The sliding bolt of a drone's battery hatch lies in an open channel, and needs a lid that also limits its travel. Take as datum the centre of the bolt's 3 mm knob pin when the bolt is shot, with distances forward from it. The bolt must draw back 7 mm forward. Its channel is 5.4 mm wide and runs from -4.5 to 21; the 5 mm bolt and its spring lie with their axis 2.7 mm below the lid's seat. That seat is a recess 12.2 mm wide, from -4.6 to 23.6, in a nylon hatch. A spring shoots the bolt with 4 N, and a thumb may pull the knob against its end stop with 30 N. It is used outdoors with gloves, on 120 aircraft a year.

A lid with one slot does both jobs: it keeps bolt and spring in the channel, and the slot's ends stop the knob. I cut it by laser from 2 mm 6061-T6 and anodise it, because the pin rubs on the slot's edges at every opening.

The plate is 12 x 28 mm with 1 mm corners, so it drops into the recess with 0.1 mm all round and is glued there. It rests on ledges 3.3 mm wide at each side of the channel. Its underside clears the bolt by 0.2 mm.

The slot is 3.2 mm wide for the 3 mm pin, with end centres 7 mm apart. Its ends therefore allow the travel and 0.1 mm more each way. At 30 N the pin bears on 3 x 2 mm, which is 5 MPa.

The model, in FreeCAD:

```python
"""Catch plate. The knob pin's centre, with the bolt shot, is at y = -26.5; forward is -y, and the plate's seat is z = 0."""

import FreeCAD as App
import Part
from FreeCAD import Vector

CATCH_Y = (-50, -22)
CATCH_TRAVEL = 7
KNOB_Y = -26.5


def slot(y0, y1, r):
    """A slot's face along y at z = 0, from end centre y0 to end centre y1."""
    a, b = Vector(r, y0, 0), Vector(r, y1, 0)
    c, d = Vector(-r, y1, 0), Vector(-r, y0, 0)
    edges = [
        Part.LineSegment(a, b).toShape(),
        Part.Arc(b, Vector(0, y1 + r, 0), c).toShape(),
        Part.LineSegment(c, d).toShape(),
        Part.Arc(d, Vector(0, y0 - r, 0), a).toShape(),
    ]
    return Part.Face(Part.Wire(edges))


plate = Part.makeBox(12, CATCH_Y[1] - CATCH_Y[0], 2, Vector(-6, CATCH_Y[0], 0))
plate = plate.makeFillet(1, [e for e in plate.Edges if e.BoundBox.ZLength > 1])

result = plate.cut(slot(KNOB_Y - CATCH_TRAVEL, KNOB_Y, 3.2 / 2).extrude(Vector(0, 0, 2)))
Part.show(result)
```
